- Two of these carry the rear of a small rolling toy. 400,000 a year.
- Both run on one fixed steel pin, 1.5 mm across, whose axis is 5.75 mm above the floor. They stand 7.8 mm either side of the middle, and the pin ends 9 mm either side of it.
- Each pokes through a slot in the belly, 12.6 mm long and 3.6 mm wide, centred on the wheel. The slot's sides are all that keeps it in place along the pin.
- The toy runs straight at 0.29 m/s. In reverse it turns on a 57 mm radius, so the two wheels cover different distances.
- A child leaning on the toy puts 25 N on each.
- Smooth indoor floors, dust, no upkeep.

The axle height fixes the diameter at 11.5 mm, which leaves 0.55 mm at each end of the slot. At 2.8 mm wide, the wheel has 0.4 mm on each side, enough to run free and too little to wander.

Each wheel has its own 1.6 mm bore and turns on the pin by itself. On the 57 mm arc the inner one covers 49 mm for the outer one's 65, and a fixed pair would scrub. For the same reason the edges are rounded by 1.2 mm: the flat left on the tread is only 0.4 mm wide, and no corner catches as the toy swings round.

Acetal on steel needs no grease. With the wheel against the outer side of its slot, the pin fills only 2.2 mm of the bore. Under 25 N the bore then sees 25 / (1.5 x 2.2) = 7.6 MPa, far below acetal's yield of some 60 MPa. Injection moulding suits the number, and with the mould parted at the middle of the tread, both rounded edges come free. Each face is dished by 0.5 mm between hub and rim, which thins the middle and evens out the cooling.

The model, in build123d:

```python
"""Idler, about its own middle, with Z along the pin."""

import math
from build123d import *

DRAFT = 0.75
IDLER_D = 11.5
IDLER_W = 2.8
RUN = 0.1
PIN_D = 1.5
ON_Z = Align.CENTER, Align.CENTER, Align.MIN


def boss(places, d, root, tip, mode=Mode.ADD, draft=DRAFT):
    """Round posts or holes from the height root to the height tip, d across at the tip."""
    height = abs(tip - root)
    radii = (d / 2 + height * math.tan(math.radians(draft)), d / 2)
    with Locations(*[(x, y, min(root, tip)) for x, y in places]):
        if draft:
            Cone(*(radii if tip > root else radii[::-1]), height, align=ON_Z, mode=mode)
        else:
            Cylinder(d / 2, height, align=ON_Z, mode=mode)


def bore(places, d, z0, z1):
    boss(places, d, z0, z1, Mode.SUBTRACT, draft=0)


def lead_in(places, d, z, way, size=0.25):
    """Chamfers the mouths of holes that run up (way 1) or down (-1) from the height z."""
    boss(places, d - 0.2, z - way * 0.1, z + way * (size + 0.1), Mode.SUBTRACT, draft=45)


def axle_bore(d, z0, z1, chamfer_size=0.15):
    """The wheel's bore, with a lead-in at its lower end."""
    bore([(0, 0)], d, z0, z1)
    lead_in([(0, 0)], d, z0, 1, chamfer_size)


d = IDLER_D
width = IDLER_W
edge = 1.2
pin = PIN_D

with BuildPart() as wheel:
    Cylinder(d / 2, width)
    fillet(wheel.edges().filter_by(GeomType.CIRCLE), edge)
    for way in (1, -1):
        with BuildSketch(Plane.XY.offset(way * width / 2)) as dish:
            Circle(d / 2 - edge - 0.9)
            Circle(pin / 2 + 1.1, mode=Mode.SUBTRACT)
        extrude(dish.sketch, -way * 0.5, mode=Mode.SUBTRACT)
    axle_bore(pin + RUN, -width / 2, width / 2)

result = wheel.part
```
